- This part carries a round switch well in the side wall of a flameproof steel hull, and forms the flame path round it.
- Datum: the wall's outer face, on the axis of its 76.6 mm hole. The wall is 6 mm thick S355.
- A 2 mm side panel lies with its inner face 16 mm outside the wall.
- The well's barrel is 66 mm in diameter and reaches 20 mm inside the datum. Its 104 mm flange bears on the panel.
- Eight M5 screws on an 86 mm circle hold the flange. They reach 10 mm past the panel's inner face and must not open into the hull.
- The flame path must be at least 25 mm long, and true after the hull is welded.
- Test pressure of 10 bar pushes the well out with 3.4 kN.
- Needed: 120 a year.

Wall and panel are too thin to give 25 mm of flame path, so a turned ring bridges them. It is S355 hollow bar, which welds to the hull like for like.

The bore runs from 13 mm inside the wall's outer face to the panel, 29 mm in all. After the chamfers 27.5 mm remain. At 66.1 mm it leaves 0.05 mm round the barrel. Welding would distort so close a fit, so the bore is left with stock and ground afterwards.

A 76 mm spigot centres the ring in the wall's hole. Outside the wall it widens to 104 mm, to back the well's flange. The eight M5 threads lie in this wider part, beyond the spigot, and end against the wall's outer face. There only 2.2 mm of bare contact parts them from the 0.3 mm gap round the spigot, which leads into the hull. The ring must therefore be welded gas-tight all round the spigot, on the wall's inner face, where the spigot stands 7 mm proud. With that seam the threads do not open into the hull. Each carries 3.4 kN / 8 = 430 N in the test.

The model, in build123d:

```python
"""Well boss. Its bore, which is ground after welding, is the flame path round the well."""

import math
from build123d import *

def circle(d, n, start=0):
    return [(d / 2 * math.cos(a), d / 2 * math.sin(a)) for a in (math.radians(start + 360 * k / n) for k in range(n))]


HULL_Y = 235
PANEL_Y = 251
WELL_RING = (104, 4)
WELL_D = 66
WELL_SPIGOT = 76
WELL_PATH = 29
WELL_SCREWS = circle(86, 8)
TOP = (Align.CENTER, Align.CENTER, Align.MAX)


def outline(*points):
    """A closed outline. A third number rounds that corner, or chamfers it if negative."""
    turn = sum(a[0] * b[1] - b[0] * a[1] for a, b in zip(points, points[1:] + points[:1]))
    with BuildSketch() as sketch:
        Polygon(*[p[:2] for p in (points if turn > 0 else points[::-1])], align=None)
        for x, y, edge in (p for p in points if len(p) > 2 and p[2]):
            corner = sketch.vertices().sort_by_distance((x, y, 0))[0]
            fillet(corner, edge) if edge > 0 else chamfer(corner, -edge)
    return sketch.sketch


def turned(*points):
    """Revolves a half section (radius, z) about z."""
    revolve(Plane.XZ * outline(*points), Axis.Z)


def holes(points, d, top=500, depth=1000):
    with Locations(*[(x, y, top) for x, y in points]):
        Cylinder(d / 2, depth, align=TOP, mode=Mode.SUBTRACT)


stock = 0

high, bore = PANEL_Y - HULL_Y, WELL_D / 2 + 0.05 - stock
low = high - WELL_PATH
with BuildPart() as boss:
    turned((bore, low, -0.5 - stock), (WELL_SPIGOT / 2, low, -1), (WELL_SPIGOT / 2, 0), (WELL_RING[0] / 2, 0, -0.5), (WELL_RING[0] / 2, high, -0.5), (bore, high, -1 - stock))
    holes(WELL_SCREWS, 5)

result = boss.part
```
